This is the removable front of a small helicopter drone. It holds three cameras and closes the body.

Datum: the opening's plane, facing 36° below the horizon. s runs down it from the top corner, n outward, y sideways.

- Opening: about 51 long and 45 wide, in a 0.8 mm skin. From s = 0 a brow runs 18.5 forward, rising 7.5°; close its underside too.
- Body lugs: M2 threads at s 18.6, y ±18.5, faces at n -4.5. Screws must stay with this part.
- Main camera: 19 square, front at n 0, axis s 18.6; its lens is 14 across and reaches n 13.8.
- Thermal imager: 12 x 17, front at n 13.2, centre s 1.15.
- Down camera: 11 x 14, tilted 22.5° further down, front at s 36.4, n 4.1; its lens is 11.2 across.
- A rear bracket presses the cameras in. It needs fixing points at s 4.5 and 18.6, y ±12.6, n -9.
- A hard landing pushes the loaded nose down its slope with 22 N.
- 120 a year, outdoors.

Three camera seats, a hood, a cone and posts point in different directions, so I print it in PA12 powder and paint it. At 120 a year no mould with that many slides is worth making.

A 1.1 mm flange closes the opening and the brow's underside. Behind it a 0.9 mm spigot stands inside the skin with 0.2 mm of play. It limits how far the 22 N can push the nose down the slope; the two screws, with only 0.1 mm of play, touch first and share that load.

The screw posts are 5 mm across and tied to the bracket's posts by 1.4 mm webs. A recess in each post's end takes an O-ring that keeps the screw in place.

The main lens stands in a 14.3 mm bore. Its cone is only 0.75 mm thick at the mouth, so eight ribs brace it. The two smaller cameras drop in from behind against 1 mm faces, in pockets 0.3 mm larger than their bodies.

The part in FreeCAD (millimetres):

```python
"""Nose insert. It holds the three cameras, and is the door to the battery behind it.

Drawn in the helicopter's axes: x runs aft from the rotor's mast, z up from the feet.
The brief's s and n are the x and z of the plane NOSE, whose origin lies at x -121.5, z 65.8.
"""

import math
import FreeCAD as App
import Part
from FreeCAD import Vector

FAN_X = 215
WALL = 0.8
NOSE_X, TAIL_X = -140, 262
BACK = [(NOSE_X, 68.5), (-131, 77), (-123, 84.5), (-116, 88.2), (-100, 92), (-75, 96.4), (-46, 100), (-15, 102.4), (15, 103), (32, 101.6), (51, 97.4), (70, 91.8), (89, 86.3),
        (108, 82.7), (135, 81), (152, 81.6), (164, 84.4), (177, 90.9), (200, 103.7), (207, 107), (213, 107.5), (228, 106.1), (TAIL_X, 102.4)]
KEEL = [(NOSE_X, 40), (-115, 29), (-93, 24.8), (-43, 19.2), (-18, 16.9), (6, 15.9), (17, 16.3), (26, 18), (38, 22.5), (57, 30.4), (76, 38), (95, 44.2), (114, 47.6), (133, 49),
        (145, 47.4), (158, 42), (170, 34), (194, 16.8), (202, 12), (207, 11.4), (220, 12.4), (TAIL_X, 16.3)]
CREASE = [(NOSE_X, 62), (-93, 65.3), (-34, 68), (57, 69.7), (130, 66), (FAN_X, 60), (TAIL_X, 60)]
BEAM = [(NOSE_X, 13.5), (-128, 19), (-113, 24), (-90, 28.5), (-55, 32.5), (-10, 34), (25, 32), (55, 26.5), (85, 19), (112, 13), (138, 11), (190, 12), (228, 11.6), (TAIL_X, 9)]  # half the width
LEAN = [(NOSE_X, 10), (40, 10), (130, 7), (190, 2.5), (TAIL_X, 2.5)]  # of the flanks, from the crease
FULL = [(NOSE_X, 0.8), (-100, 0.95), (30, 0.95), (130, 0.75), (200, 0.82), (TAIL_X, 0.95)]  # 0.55 is an ellipse, 1 nearly square
NOSE_CORNER, NOSE_SLOPE, BROW_SLOPE, FLANGE = (-121.5, 65.8), 54, 7.5, 1.1
NOSE_N, NOTCH_R = 14.2, 4
HOOD_S, HOOD_W, HOOD_X = (-5.9, 8.2), 19, -136.6
HOOD_POCKET = [(-5.9, 3), (-5.9, 13), (-9.5, 10.4), (-11, 9)]  # under the brow, as s and n
CONE_S, CONE_MOUTH, CONE_BASE, CONE_BARREL, CONE_BORE = 18.6, 15.8, 26.4, 17.6, 14.3
CONE_RIBS, CONE_RIB_W = 8, 3.6
CHEEK_BLOCK_W, DOWN_TILT, DOWN_AT = 18, 31.5, (-104, 33.1)
SPIGOT, SPIGOT_PLAY, SPIGOT_T = [(12, -4.5), (24, -4.5), (52, -1.8)], 0.2, 0.9  # its edge, as s and n
NOSE_SCREW_Y = 18.5
NOSE_POST = (5, 4.5)
KEEPER = (1.8, 0.8)
CONTACTS_S = 4.5
THERMAL, CAMERA, DOWN_CAMERA = (12, 17, 7), (19, 19, 8), (11, 14, 6)  # bodies
CARRIER_Y = 12.6
CARRIER_GAP = 1
CARRIER_N = -CAMERA[2] - CARRIER_GAP
CARRIER_SCREWS = [(s, y) for s in (CONE_S, CONTACTS_S) for y in (CARRIER_Y, -CARRIER_Y)]
TAP_PILOT = 1.35
TAP_BOSS = 4.2
TAP_DEPTH = 5.8
M2_CLEAR = 2.2
M2_SINK = 4.48


def cosd(angle):
    return math.cos(math.radians(angle))


def tand(angle):
    return math.tan(math.radians(angle))


def along(line, x):
    """The value at x of a fair curve that passes through the line's points and never overshoots them."""
    steps = [b[0] - a[0] for a, b in zip(line, line[1:])]
    rates = [(b[1] - a[1]) / h for a, b, h in zip(line, line[1:], steps)]
    inner = [3 * (g + h) / ((2 * h + g) / p + (h + 2 * g) / q) if p * q > 0 else 0 for p, q, g, h in zip(rates, rates[1:], steps, steps[1:])]
    slopes = [rates[0], *inner, rates[-1]]
    k = max([0, *(i for i in range(len(steps)) if line[i][0] <= x)])
    h, t = steps[k], (x - line[k][0]) / steps[k]
    return (1 + 2 * t) * (1 - t) ** 2 * line[k][1] + t * (1 - t) ** 2 * h * slopes[k] + t * t * (3 - 2 * t) * line[k + 1][1] + t * t * (t - 1) * h * slopes[k + 1]


def inset(line, x, wall):
    """How far a wall shifts that line at x."""
    return wall * math.hypot(1, (along(line, x + 2) - along(line, x - 2)) / 4)


def quarter(x, beam, mid, far, lean, full):
    """The Bezier poles of a quarter of a section: from the crease, leaning in, round to the back or keel."""
    start, end = Vector(x, beam, mid), Vector(x, 0, far)
    corner = Vector(x, beam - math.copysign(tand(lean) * abs(far - mid), beam), far)
    return [start, start + (corner - start) * full, end + (corner - end) * full, end]


def stations(first, last, count):
    return [first + (last - first) * k / count for k in range(count + 1)]


def skinned(sections):
    """A smooth solid through sections along x. Each is four quarters, in order round the section."""
    xs = [quarters[0][0].x for quarters in sections]
    faces = []
    for ribs in zip(*sections):
        rows = []
        for points in zip(*ribs):
            curve = Part.BSplineCurve()
            curve.interpolate(Points=list(points), Parameters=xs)
            rows.append(curve)
        sheet = Part.BSplineSurface()
        sheet.buildFromPolesMultsKnots([row.getPoles() for row in rows], [4, 4], rows[0].getMultiplicities(),
                                       [0.0, 1.0], rows[0].getKnots(), False, False, 3, 3)
        faces.append(sheet.toShape())
    for quarters in (sections[0], sections[-1]):
        edges = []
        for poles in quarters:
            curve = Part.BezierCurve()
            curve.setPoles(poles)
            edges.append(curve.toShape())
        faces.append(Part.Face(Part.Wire(edges)))
    skin = Part.makeCompound(faces)
    skin.sewShape()
    return Part.makeSolid(skin.Shells[0])


def hull_section(x, wall):
    lean, full, mid = along(LEAN, x), along(FULL, x), along(CREASE, x)
    beam = along(BEAM, x) - inset(BEAM, x, wall) / cosd(lean)
    back, keel = along(BACK, x) - inset(BACK, x, wall), along(KEEL, x) + inset(KEEL, x, wall)
    return [quarter(x, s * beam, mid, z, lean, full) for s, z in ((1, back), (-1, back), (-1, keel), (1, keel))]


def hull(wall=0.0):
    """The fuselage. With a wall: the room inside."""
    return skinned([hull_section(x, wall) for x in stations(NOSE_X + wall, TAIL_X, 60)])


X, Y, Z = Vector(1, 0, 0), Vector(0, 1, 0), Vector(0, 0, 1)


def across(points, y0, y1):
    """Extrudes an outline, given as x and z, from y0 to y1."""
    corners = [Vector(x, y0, z) for x, z in points]
    return Part.Face(Part.makePolygon(corners + corners[:1])).extrude(Vector(0, y1 - y0, 0))


NOSE = App.Placement(Vector(NOSE_CORNER[0], 0, NOSE_CORNER[1]), App.Rotation(Y, NOSE_SLOPE) * App.Rotation(X, 180))
DOWN = App.Placement(Vector(DOWN_AT[0], 0, DOWN_AT[1]), App.Rotation(Y, DOWN_TILT) * App.Rotation(X, 180))


def on(plane, u, n):
    """The helicopter's x and z of the point u along and n above the plane NOSE or DOWN."""
    point = plane.multVec(Vector(u, 0, n))
    return point.x, point.z


def placed(shape, plane):
    """A shape drawn in the axes of that plane, moved to the helicopter's."""
    return shape.transformed(plane.toMatrix())


def countersink(radius, sink_radius, depth, point):
    """A hole down from the point, with a 90 degree countersink that is open above."""
    hole = Part.makeCylinder(radius, depth, point, -Z)
    return hole.fuse([Part.makeCone(sink_radius, 0, sink_radius, point, -Z), Part.makeCylinder(sink_radius, depth, point)])


def notch(depth=0.0):
    """All that lies under the brow and ahead of the nose's slope, by more than depth."""
    x, z = on(NOSE, depth * tand((NOSE_SLOPE - BROW_SLOPE) / 2), depth)
    low = on(NOSE, 60, depth)
    block = across([(x - 30, z + 30 * tand(BROW_SLOPE)), (x, z), low, (x - 30, low[1])], -40, 40)
    corner = [e for e in block.Edges if e.CenterOfMass.distanceToPoint(Vector(x, 0, z)) < 0.01]
    return block.makeFillet(NOTCH_R - depth, corner)


def mouth(wall):
    """The nose's opening, inside a wall of this thickness."""
    sheet = placed(Part.makePlane(200, 200, Vector(-100, -100, 0)), NOSE)
    return hull(wall).common(sheet).Faces[0]


ring = mouth(WALL + SPIGOT_PLAY).cut(mouth(WALL + SPIGOT_PLAY + SPIGOT_T)).Faces[0]
spigot = ring.extrude(NOSE.Rotation.multVec(Vector(0, 0, -NOSE_POST[1] - 1)))
edge = [(SPIGOT[0][0] - 2, 1), *SPIGOT, (SPIGOT[-1][0], 1)]
spigot = spigot.common(across([on(NOSE, s, n) for s, n in edge], -40, 40))

nose = hull().common(notch()).cut(notch(FLANGE))

# Hood of the thermal imager, cone of the main camera, block of the downward camera
brow = NOSE_CORNER[1] + (NOSE_CORNER[0] - HOOD_X) * tand(BROW_SLOPE) - FLANGE / 2
hood = [(HOOD_X, brow), (HOOD_X, on(NOSE, HOOD_S[0], NOSE_N)[1]), on(NOSE, HOOD_S[1], NOSE_N), on(NOSE, HOOD_S[1], FLANGE / 2), on(NOSE, 0, FLANGE / 2)]
added = [
    across(hood, -HOOD_W / 2, HOOD_W / 2),
    across([on(DOWN, -6.8, 0), on(DOWN, 11, 0), on(NOSE, 27.5, FLANGE / 2)], -CHEEK_BLOCK_W / 2, CHEEK_BLOCK_W / 2),
    placed(Part.makeCone(CONE_BARREL / 2, CONE_MOUTH / 2, NOSE_N - FLANGE, Vector(CONE_S, 0, FLANGE)), NOSE),
]
rib = across([(CONE_BORE / 2, FLANGE / 2), (CONE_BASE / 2, FLANGE / 2), (CONE_BASE / 2, FLANGE + 0.1), (CONE_MOUTH / 2 - 0.3, NOSE_N - 0.1), (CONE_BORE / 2, NOSE_N - 0.1)],
             -CONE_RIB_W / 2, CONE_RIB_W / 2)
for k in range(CONE_RIBS):
    added.append(placed(rib, NOSE * App.Placement(Vector(CONE_S, 0, 0), App.Rotation(Z, 360 / CONE_RIBS * k))))
added.append(spigot)

# posts of the two screws, tied to those of the carrier
removed = []
for side in (1, -1):
    post = Part.makeCylinder(NOSE_POST[0] / 2, NOSE_POST[1], Vector(CONE_S, side * NOSE_SCREW_Y, -NOSE_POST[1]))
    tie_y = min(side * NOSE_SCREW_Y, side * CARRIER_Y)
    tie = Part.makeBox(1.4, NOSE_SCREW_Y - CARRIER_Y, NOSE_POST[1], Vector(CONE_S - 0.7, tie_y, -NOSE_POST[1]))
    added += [placed(post, NOSE), placed(tie, NOSE)]
    screw = countersink(M2_CLEAR / 2, M2_SINK / 2, FLANGE + NOSE_POST[1], Vector(CONE_S, side * NOSE_SCREW_Y, FLANGE))
    keeper = Part.makeCylinder(KEEPER[0] / 2 + KEEPER[1] - 0.05, KEEPER[1] + 0.2, Vector(CONE_S, side * NOSE_SCREW_Y, -NOSE_POST[1]))
    removed += [placed(screw, NOSE), placed(keeper, NOSE)]

# posts of the camera carrier
for s, y in CARRIER_SCREWS:
    added.append(placed(Part.makeCylinder(TAP_BOSS / 2, -CARRIER_N, Vector(s, y, CARRIER_N)), NOSE))
    removed.append(placed(Part.makeCylinder(TAP_PILOT / 2, TAP_DEPTH, Vector(s, y, CARRIER_N)), NOSE))

# Seats and windows of the three cameras
hood_s = sum(HOOD_S) / 2
length, width = THERMAL[0] + 0.3, THERMAL[1] + 0.3
removed += [
    placed(Part.makeBox(length, width, 16, Vector(hood_s - length / 2, -width / 2, NOSE_N - 1 - 16)), NOSE),
    across([on(NOSE, s, n) for s, n in HOOD_POCKET], 1 - HOOD_W / 2, HOOD_W / 2 - 1),
    placed(countersink(3.4, 4.2, 2, Vector(hood_s, 0, NOSE_N)), NOSE),
    placed(Part.makeCylinder(CONE_BORE / 2, NOSE_N + 1, Vector(CONE_S, 0, -1)), NOSE),
]
length, width = DOWN_CAMERA[0] + 0.3, DOWN_CAMERA[1] + 0.3
removed += [
    placed(Part.makeBox(length, width, 9, Vector(-length / 2, -width / 2, -10)), DOWN),
    placed(Part.makeCylinder(5.75, 1.5, Vector(0, 0, -1.5)), DOWN),
]

nose = nose.multiFuse(added).removeSplitter()
for tool in removed:
    nose = nose.cut(tool)

result = nose.removeSplitter()
Part.show(result)
```
